- Two of these clamp a transformer core between them and carry it on a vertical steel wall. Core and coil weigh 14 kg.
- Datum: the core's face toward the wall, on its centre line. The core is 150 mm wide, stands 125 mm off the datum and is 100 mm thick between the frames. It must sit 4.1 mm clear of the wall.
- Four insulated through bolts, 6.6 mm over their sleeves, lie 62.5 mm either side of centre, 12.5 and 112.5 mm from the datum. Glass-epoxy washers, 12 mm across and 1.6 mm thick, insulate their heads and nuts from the frames.
- The coil bulges out of each core face: 97.8 mm wide, from 25 to 99.5 mm off the datum.
- Wall threads: M6, 76 mm either side of centre, 66.5 mm from the core's mid-thickness.
- The assembly is lowered by sling into a box. A rail crosses 159 mm from the datum.
- 1,000 a year, indoors.

Gravity runs along the wall, so a plate standing square to the wall and upright takes the weight in its own plane. Sheet of 2.28 mm is then enough. Each frame carries 7 kg, or 69 N, about 67 mm off the wall. Over feet 152 mm apart that pulls the upper screw with 30 N.

The frame is S235, laser-cut, bent once into an L and zinc plated. A 106 × 81 mm window passes the coil with at least 3 mm all round. The plate is 172 mm wide, which puts the foot screws outside the coil, where a driver reaches them. The foot's underside lies 4.1 mm below the core.

Bolt holes are 7 mm, so the sleeves fit. With the insulating washers under heads and nuts, the bolts cannot close a shorted turn through the frames. A round ear at the top has a 14 mm lifting eye. It ends 147 mm from the datum, under the rail. The same part turned round serves the other side.

The model, in FreeCAD:

```python
"""Core frame. Z points off the wall from the core's near face; as mounted, X is upright."""

import math

import FreeCAD as App
import Part
from FreeCAD import Vector

WALL = 1.9
LINK = 2.28
LENGTH = 552
CORE_Z = 6
EI = 150
STACK = 100
LIMB = EI / 6
CORE_BOLTS = [(x * LIMB, z * LIMB) for z in (0.5, 4.5) for x in (-2.5, 2.5)]
CORE_HOLE = 7
FOOT_X, FOOT_SPAN = 76, 133

X, Y, Z = Vector(1, 0, 0), Vector(0, 1, 0), Vector(0, 0, 1)


def bend(centre, r):
    """Quarter arc from the upright to the foot."""
    middle = centre - (Y + Z) * (r * math.sqrt(0.5))
    return Part.Arc(centre - Y * r, middle, centre - Z * r).toShape()


foot = WALL - CORE_Z
half = FOOT_X + 10
top = 5 * LIMB
end = FOOT_SPAN / 2 + 10

# bent strip: inside radius LINK, outside radius 2 * LINK
centre = Vector(-half, STACK / 2 + 2 * LINK, foot + 2 * LINK)
outer = bend(centre, 2 * LINK)
inner = bend(centre, LINK)
upright = Part.makePolygon([
    centre - Y * (2 * LINK),
    Vector(-half, STACK / 2, top),
    Vector(-half, STACK / 2 + LINK, top),
    centre - Y * LINK,
])
flange = Part.makePolygon([
    centre - Z * LINK,
    Vector(-half, end, foot + LINK),
    Vector(-half, end, foot),
    centre - Z * (2 * LINK),
])
section = Part.Face(Part.Wire(upright.Edges + [inner] + flange.Edges + [outer]))
frame = section.extrude(X * (2 * half))

width, height = 4 * LIMB + 6, 3 * LIMB + 6
window = Part.makeBox(width, STACK, height, Vector(-width / 2, 0, 2.5 * LIMB - height / 2))
window = window.makeFillet(3, [e for e in window.Edges if e.BoundBox.YLength > 1])
frame = frame.cut(window)

# lifting eye
eye_centre = Vector(0, STACK / 2, 5 * LIMB + 8)
eye = Part.makeCylinder(14, LINK, eye_centre, Y)
eye.rotate(eye_centre, Y, 90)  # puts the seam inside the upright
eye = eye.cut(Part.makeCylinder(7, LINK, eye_centre, Y))
frame = frame.fuse(eye).removeSplitter()

holes = [Part.makeCylinder(CORE_HOLE / 2, LENGTH, Vector(x, 0, z), Y) for x, z in CORE_BOLTS]
holes += [Part.makeCylinder(7 / 2, LENGTH, Vector(x, FOOT_SPAN / 2, 0), -Z) for x in (-FOOT_X, FOOT_X)]
frame = frame.cut(holes)

result = frame
Part.show(result)
```
